- Passes a clock motor's drive to the gear train, at one turn an hour.
- Datum: the inner face of the steel side plate.
- Sits on a 3 mm brass shaft with a rolled knurl of at most 3.10 mm, and must turn with it.
- Drives an acetal wheel of 90 teeth, module 0.6, at 31.5 mm centres. The wheel's teeth lie 3.4 to 5.4 mm from the plate. Ratio 6:1.
- The shaft floats 0.4 mm endways, and this part may run against the plate.
- 9 mm from the plate the shaft becomes a 5 mm square, which must not be touched.
- Worst torque 105 mN m, when the train is held during setting: 80 from the setting knob and 25 from the motor's slipping clutch.
- No lubrication. Quantity: 50,000 a year.

The ratio and centres call for 15 teeth. I mould them in PA6 with 30% glass, which bears the worst torque and runs quietly on an acetal wheel without oil. The bore is 3.04 mm. The knurl keeps it stretched by at most 0.06/3.04 = 2%, and this nylon breaks at about 3% when dry. A bore of 2.98 mm, which would do for plain PA6, would be stretched by 4% and could crack.

I ask the shaft's designer for a straight knurl with 18 ridges, 5 mm long and at least 3.08 mm across. Its ridges then bite 0.02 mm deep, over 18 x 5 x 0.02 = 1.8 mm2. The worst torque puts 105/1.5 = 70 N on them, which is 39 MPa, and the nylon holds about 100 MPa. So no screw or key is needed. The hub's stretch takes up some of the bite, so the first mouldings are to be dried on their shafts and tried at 105 mN m.

At the worst torque the teeth carry 105/4.5 = 23.3 N. Over the wheel's 2 mm that is 23.3/(2 x 0.6 x 0.29) = 67 MPa at the root. Damp PA6 yields at about 45 MPa, so in plain PA6 the teeth are overloaded by about half. With 30% glass it holds about 100 MPa when damp, 1.5 times the load. At one turn an hour the glass will hardly wear the wheel.

The teeth are 4.5 mm long and pass the wheel by 0.8 mm or more at each end, wherever the two shafts float. A 1.9 mm hub spaces them from the plate and runs against it. A 1.5 mm hub on the other side takes the gate, and its end stays 0.8 mm short of the square, room for the gate's stub. Both hubs are 6.5 mm across, below the tooth roots, with 0.4 mm fillets.

The model, in FreeCAD:

```python
"""Drive pinion, of PA6 with 30% glass. z = 0 is the hub's end that runs against the plate, and z points away from the plate.
With the shaft's square 9 mm from the plate, this end stands 0.3 mm off it."""

import FreeCAD as App
import Part
from FreeCAD import Vector
from math import acos, cos, degrees, pi, radians, sin, tan


def polar(r, angle):
    return r * cos(radians(angle)), r * sin(radians(angle))


MODULE, BACKLASH = 0.6, 0.06  # every tooth is thinned by this
PINION = 15
ROD = 3
KNURLED = 0.04  # the bore clears the plain rod, and the knurl of 3.08 to 3.10 bites without cracking the hub
HUB_D = 6.5
PRESSED = (1.9, 4.5, 1.5)  # lengths of outer hub, teeth and inner hub


def hub(z0, z1, d=HUB_D):
    """A boss that stands on z0, with 1 degree of draft."""
    length = abs(z1 - z0)
    return Part.makeCone(d / 2, d / 2 - length * tan(radians(1)), length, Vector(0, 0, z0), Vector(0, 0, z1 - z0))


def flank(count):
    """Radius and half angle of a 20 degree involute tooth at its root, its foot, its middle and its tip."""
    pitch = MODULE * count / 2
    base, root, tip = pitch * cos(radians(20)), pitch - 1.25 * MODULE, pitch + MODULE
    foot = max(base, root + 0.1)
    involute = lambda r: tan(acos(base / r)) - acos(base / r)
    half = lambda r: degrees((pi * MODULE / 2 - BACKLASH) / (2 * pitch) + involute(pitch) - involute(r))
    return [(root, half(foot))] + [(r, half(r)) for r in (foot, (foot + tip) / 2, tip)]


def tooth_gap(count, z0, z1):
    """The gap between two teeth, on the x axis."""
    side = [Vector(*polar(r, 180 / count - half), z0) for r, half in flank(count)]
    other = [Vector(p.x, -p.y, z0) for p in side]
    beyond = side[3].x + MODULE / 2
    root = Part.makePolygon([other[1], other[0], side[0], side[1]])
    mouth = Part.makePolygon([side[3], Vector(beyond, side[3].y, z0), Vector(beyond, other[3].y, z0), other[3]])
    outline = Part.Wire(
        root.Edges
        + [Part.Arc(side[1], side[2], side[3]).toShape()]
        + mouth.Edges
        + [Part.Arc(other[3], other[2], other[1]).toShape()]
    )
    return Part.Face(outline).extrude(Vector(0, 0, z1 - z0))


def spur(count, z0, z1):
    """A spur gear with a tooth on +x."""
    gap = tooth_gap(count, z0, z1)
    axis = Vector(0, 0, 1)
    wheel = Part.makeCylinder(MODULE * (count / 2 + 1) - 0.01, z1 - z0, Vector(0, 0, z0))
    wheel = wheel.rotated(Vector(), axis, 180 / count)  # puts the cylinder's seam in a gap
    return wheel.cut([gap.rotated(Vector(), axis, (i + 0.5) * 360 / count) for i in range(count)])


outer, width, inner = PRESSED
gear = spur(PINION, outer, outer + width).multiFuse(
    [hub(outer, 0), hub(outer + width, outer + width + inner)]
)

# Rounds the roots of the bosses
roots = [e for e in gear.Edges if isinstance(e.Curve, Part.Circle) and abs(2 * e.Curve.Radius - HUB_D) < 0.0005]
gear = gear.makeFillet(0.4, roots)

bore = Part.makeCylinder((ROD + KNURLED) / 2, outer + width + inner)

result = gear.cut(bore)
Part.show(result)
```
